This part screens the front of a hot-swap drive tray against radio noise, passes 1.4 l/s of cooling air through holes under 6 mm corner to corner, and earths the tray on its neighbour, whose flat metal face lies at z = 27.4 mm. Measured from the tray's centreline, the screen's back (y = 0) and the underside, it fits between steel arms 102 apart with rivet holes at y = 6.6 and 13, z = 22; its foot meets steel lips at y = 0 that end at z = 5 and have 7 mm gaps at x = -23.5, 5 and 33.5. A bezel fills the space up to z = 26.0 from y = 11 forward, with 3 × 2 lugs at (-25.6, 16.1) and (18.5, 16.1) that rise to 26.4; a 4 mm pivot pin at (-45, 15.5) loads the part with 120 N, and a lever spring's leg bears toward the left arm at z = 19.

Contacts that give without setting call for spring strip, so the shield is 301 stainless, 0.4 mm thick, from a progressive die. The top plate lies at z = 26.0 to 26.4. Six fingers rise from it at 4 degrees, and each ends in a dimple that makes one definite point of contact, 1.5 mm proud. With the neighbour 1.0 above the plate, each is pressed 0.5 and gives about 2.6 N at 260 MPa.

The wall folds down from the plate with 4 rows of 19 square holes. At 3.9 mm with 0.4 corners they measure 5.2 across the diagonal, and together open about 1,150 mm². Three tabs at its foot fill the gaps between the lips.

Side flanges take two rivets each, so they can't turn under the pin's load; the left one also gives the lever spring its seat. Two windows between the fingers let in the bezel's lugs. Wall and flange bends have an inside radius of 1.6, four times the strip. The blank lies aslant on the strip: the fingers run with the rolling direction and these bends cross it at 45 degrees.

CAD program (FreeCAD, mm):

```python
"""Shield."""

import FreeCAD as App
import Part
from FreeCAD import Vector
from math import radians, sin, tan

HALF = 102 / 2                                          # inside face of an arm
DRIVE_H = 26.1
PLAY = 0.3
HEIGHT, DEPTH = DRIVE_H + PLAY, 23                      # the drive is flush with the finger plate, and lies just inside the shelf
CORNER_X, CORNER_Y = 48, 21                             # shelf and finger plate are cut back at their front corners
PIVOT = (-45, 15.5)
GAP_XS = [5 + 28.5 * i for i in (-1, 0, 1)]
ST, SIDE_GAP = 0.4, 0.1                                 # strip, gap to the arms
SR = 4 * ST                                             # the least inside radius of spring strip
VENT, VENT_CORNER, VENT_PITCH, VENT_COLS, VENT_ROWS, VENT_Z = 3.9, 0.4, (5, 4.7), 19, 4, 14
NOTCH_X, NOTCH_Y = 48.5, 3
WALL_HALF, WALL_TOP, WALL_FOOT, WALL_TAB_W, WALL_TAB_Z = 50.8, 24, 2.3, 6.6, 0.4
FINGER_PITCH, FINGER_SLANT = 14.7, 45
FINGER_ROOTS = [(-43.2 + FINGER_PITCH * i, 5.7) for i in range(6)]
FINGER_W, FINGER_L, FINGER_SLOT = 5.7, 18, 1
SLOT_BACK = 0.5                                         # the slots end clear of the wall's bend
FINGER_RISE, FINGER_R, TIP_RADII = 4, 3, (3, 1.5)
DIMPLE_AT, DIMPLE_D, DIMPLE_H = 15, 2.6, 0.45
LUG_FINGERS, LUG_FROM, LUG_TO = (1, 4), 6.5, 17.2       # a window lies left of these fingers
RIVET_HOLE = 2.5
FLANGE_LOW, RIVETS = 17.5, [(6.6, 22), (13, 22)]        # two a side, so that the pivot's load can't turn the flange
PIN_HOLE = 4.1
WALL_BEND, SIDE_BEND, FOLD_Z = ST + SR, HALF - SIDE_GAP - ST - SR, HEIGHT - ST - SR     # where the shield's bends start and end

ORIGIN, X, Z = Vector(0, 0, 0), Vector(1, 0, 0), Vector(0, 0, 1)


def mirrored(corners):
    return [(-x, *rest) for x, *rest in reversed(corners)]


SHELF_FRONT = [(CORNER_X, CORNER_Y, 0.8), (CORNER_X, DEPTH, 1)]
PLATE_NOTCH = (NOTCH_X, NOTCH_Y, 0.35)
WALL_SIDE = [(WALL_HALF, WALL_FOOT, 1.5), (WALL_HALF, WALL_TOP, 0.3), (NOTCH_X, WALL_TOP, 0.3)]
WALL_TABS = [(x + s * WALL_TAB_W / 2, z, 0.5) for x in GAP_XS for s, z in ((-1, WALL_FOOT), (-1, WALL_TAB_Z), (1, WALL_TAB_Z), (1, WALL_FOOT))]
SIDE_FLANGE = [(NOTCH_Y, FLANGE_LOW, 1), (CORNER_Y - 1, FLANGE_LOW, 1), (CORNER_Y, FOLD_Z)]
FINGER_TIP = [(s * FINGER_W / 2, FINGER_L, r) for s, r in zip((-1, 1), TIP_RADII)]
SLOT_END = [(FINGER_W / 2 + FINGER_SLOT, -SLOT_BACK, 0.45), (FINGER_W / 2, -SLOT_BACK, 0.45)]
SLOT_TIP = [(s * (FINGER_W / 2 + FINGER_SLOT), FINGER_L + FINGER_SLOT, r + FINGER_SLOT) for s, r in zip((-1, 1), TIP_RADII)]
FINGER_GAP = mirrored(SLOT_END) + SLOT_TIP + SLOT_END


def lug_window(finger):
    """The opening between a finger and the slot of the one to its left."""
    (x, y), slant = FINGER_ROOTS[finger], radians(FINGER_SLANT)
    right, left = x - FINGER_W / 2 / sin(slant), x - FINGER_PITCH + (FINGER_W + FINGER_SLOT) / 2 / sin(slant)
    return [(edge + (at - y) / tan(slant), at) for edge, at in ((left, LUG_FROM), (right, LUG_FROM), (right, LUG_TO), (left, LUG_TO))]


def sheet(corners):
    """A flat sheet under z = 0 from corners, rounded where they give a radius."""
    points = [Vector(c[0], c[1], 0) for c in corners]
    rounds = []
    for i, corner in enumerate(corners):
        at = points[i]
        if len(corner) == 2:
            rounds.append((at, None, at))
            continue
        radius = corner[2]
        back = (points[i - 1] - at).normalize()
        ahead = (points[(i + 1) % len(points)] - at).normalize()
        half = back.getAngle(ahead) / 2
        middle = at + (back + ahead).normalize() * (radius / sin(half) - radius)
        rounds.append((at + back * (radius / tan(half)), middle, at + ahead * (radius / tan(half))))
    edges = []
    for i, (start, middle, end) in enumerate(rounds):
        edges.append(Part.LineSegment(rounds[i - 1][2], start).toShape())
        if middle is not None:
            edges.append(Part.Arc(start, middle, end).toShape())
    return Part.Face(Part.Wire(edges)).extrude(Vector(0, 0, -ST))


def bend(width, t, radius, angle=90):
    """The round of a bend that starts on the x axis and turns up from +y; the sheet lies under z = 0."""
    w = width / 2
    section = Part.makePolygon([Vector(-w, 0, -t), Vector(w, 0, -t), Vector(w, 0, 0), Vector(-w, 0, 0), Vector(-w, 0, -t)])
    return Part.Face(section).revolve(Vector(0, 0, radius), X, angle)


def spring_finger():
    blade = sheet([(FINGER_W / 2, 0), (-FINGER_W / 2, 0), *FINGER_TIP])
    # the contact dimple and its hollow
    dimple = Part.makeCone(DIMPLE_D / 2, DIMPLE_D / 2 - DIMPLE_H, DIMPLE_H, Vector(0, DIMPLE_AT, 0))
    dimple = dimple.makeFillet(ST / 2, [e for e in dimple.Edges if e.BoundBox.ZMin > DIMPLE_H / 2])
    blade = blade.fuse(dimple).cut(dimple.translated(Vector(0, 0, -ST)))
    return bend(FINGER_W, ST, FINGER_R, FINGER_RISE).fuse(blade.rotated(Vector(0, 0, FINGER_R), X, FINGER_RISE))


def at_root(part, root):
    """A part of the finger plate, turned to the fingers' slant and set at a root."""
    return part.rotated(ORIGIN, Z, FINGER_SLANT - 90).translated(Vector(*root, HEIGHT))


# Finger plate
plate_side = [(NOTCH_X, WALL_BEND), PLATE_NOTCH, (SIDE_BEND, NOTCH_Y), (SIDE_BEND, CORNER_Y), *SHELF_FRONT]
plate = sheet(plate_side + mirrored(plate_side)).translated(Vector(0, 0, HEIGHT))
plate = plate.cut(Part.makeCylinder(PIN_HOLE / 2, ST, Vector(*PIVOT, HEIGHT - ST)))
gap = sheet([*FINGER_GAP, (FINGER_W / 2, 0), (-FINGER_W / 2, 0)])
for root in FINGER_ROOTS:
    plate = plate.cut(at_root(gap, root))
for finger in LUG_FINGERS:
    plate = plate.cut(sheet(lug_window(finger)).translated(Vector(0, 0, HEIGHT)))
spring = spring_finger()
springs = [at_root(spring, root) for root in FINGER_ROOTS]

# Perforated wall; it springs against the frame's lips, and three tabs at its foot stand between them
wall_bend = bend(2 * NOTCH_X, ST, SR).rotated(ORIGIN, X, 180).translated(Vector(0, WALL_BEND, HEIGHT - ST))
wall_side = [*WALL_SIDE, (NOTCH_X, FOLD_Z)]
wall = sheet(WALL_TABS + wall_side + mirrored(wall_side))
vent = sheet([(s * VENT / 2, t * VENT / 2, VENT_CORNER) for s, t in ((-1, -1), (1, -1), (1, 1), (-1, 1))])
vents = [
    vent.translated(Vector((i - (VENT_COLS - 1) / 2) * VENT_PITCH[0], VENT_Z + (j - (VENT_ROWS - 1) / 2) * VENT_PITCH[1], 0))
    for i in range(VENT_COLS) for j in range(VENT_ROWS)
]
wall = wall.cut(vents).rotated(ORIGIN, X, 90)

# Side flanges for the rivets
flange = sheet([(NOTCH_Y, FOLD_Z), *SIDE_FLANGE])
flange = flange.cut([Part.makeCylinder(RIVET_HOLE / 2, ST, Vector(*rivet, -ST)) for rivet in RIVETS])
# x, y and z of the flat flange become y, z and x
flange = flange.rotated(ORIGIN, Vector(1, 1, 1), 120).translated(Vector(ST / 2, 0, 0))
sides = []
for side in (1, -1):
    side_bend = (
        bend(CORNER_Y - NOTCH_Y, ST, SR)
        .rotated(ORIGIN, Z, -90 * side)
        .rotated(ORIGIN, X, 180)
        .translated(Vector(side * SIDE_BEND, (NOTCH_Y + CORNER_Y) / 2, HEIGHT - ST))
    )
    side_flange = flange.translated(Vector(side * (HALF - SIDE_GAP - ST / 2), 0, 0))
    sides += [side_bend, side_flange]

result = plate.multiFuse([*springs, wall_bend, wall, *sides]).removeSplitter()
Part.show(result)
```
